A robot lifts shelves on two scissors, one at each side. When a shelf is heavier on one side, that scissor wants to fold further. A cross member between the two inner links has to keep them in step.

- Links: 15 mm steel plates, their facing sides 257 mm apart and parallel.
- Torque between the links: up to 510 N m, reversing with the load's side.
- One link may lag the other by no more than 1 mm at its end, 252 mm from the pivot measured horizontally.
- The member swings with the links. Within 27 mm of its axis the space stays free; beyond that lie a tie bar and a camera's view.
- The links must be level with each other when the joint is made tight.
- It has to come apart for service.
- Needed: 1,500 a year.

Stiffness asks for the largest diameter that fits. A 50 mm round bar leaves 2 mm to the free space's edge. Over 257 mm, 510 N m twists it by 0.15°, or 0.7 mm at the link's end. Stress stays under 30 MPa even across the tapped ends, so ordinary S355 bar, turned to length, is enough.

The ends decide the rest. Six M10 threads on a 34 mm circle, 26 deep, clamp each link. The screws are of class 12.9, tightened to 75 N m; class 8.8 would yield at that. At 37.5 kN a screw and a friction of 0.18 on degreased faces they hold about 690 N m, so the joint doesn't work back and forth in its clearance holes. That clearance also lets the second end be tightened with both links level.

A 10.8 mm pilot, 4 long, centres each end in an 11 mm hole in the link. Both ends are tapped in one jig so that their holes line up.

CAD program (CadQuery, mm):

```python
"""Torsion bar. It joins the inner links, and so keeps both scissors in step under a shelf that is loaded on one side."""

import cadquery as cq

RIB_X = 112
COLLAR_T = 2
LINER_FLANGE_T = 1.5
SIDE_PLAY = 0.5  # on each side of a link, for the rolled plate's tolerance of 0.45 (EN 10051)
BLOCK_W = 25
LINK_SEAT = COLLAR_T + SIDE_PLAY + LINER_FLANGE_T
INNER_FACE = RIB_X + BLOCK_W / 2
TORSION_D = 50
TORSION_L = 2 * (INNER_FACE + LINK_SEAT)
TORSION_SCREW, TORSION_PCD, TORSION_THREAD_L = 10, 34, 26
TORSION_PILOT_D, TORSION_PILOT_L = 10.8, 4
SIDES = (1, -1)

pilots = (
    cq.Workplane("XY")
    .cylinder(TORSION_L + 2 * TORSION_PILOT_L, TORSION_PILOT_D / 2)
    .edges("%CIRCLE")
    .chamfer(1)
)
bar = (
    cq.Workplane("XY")
    .cylinder(TORSION_L, TORSION_D / 2)
    .edges("%CIRCLE")
    .chamfer(0.5)
    .union(pilots)
)

for s in SIDES:
    holes = (
        cq.Workplane("XY", origin=(0, 0, s * TORSION_L / 2))
        .polarArray(TORSION_PCD / 2, 0, 360, 6)
        .circle(TORSION_SCREW / 2)
        .extrude(-s * TORSION_THREAD_L)
    )
    bar = bar.cut(holes)

result = bar
```
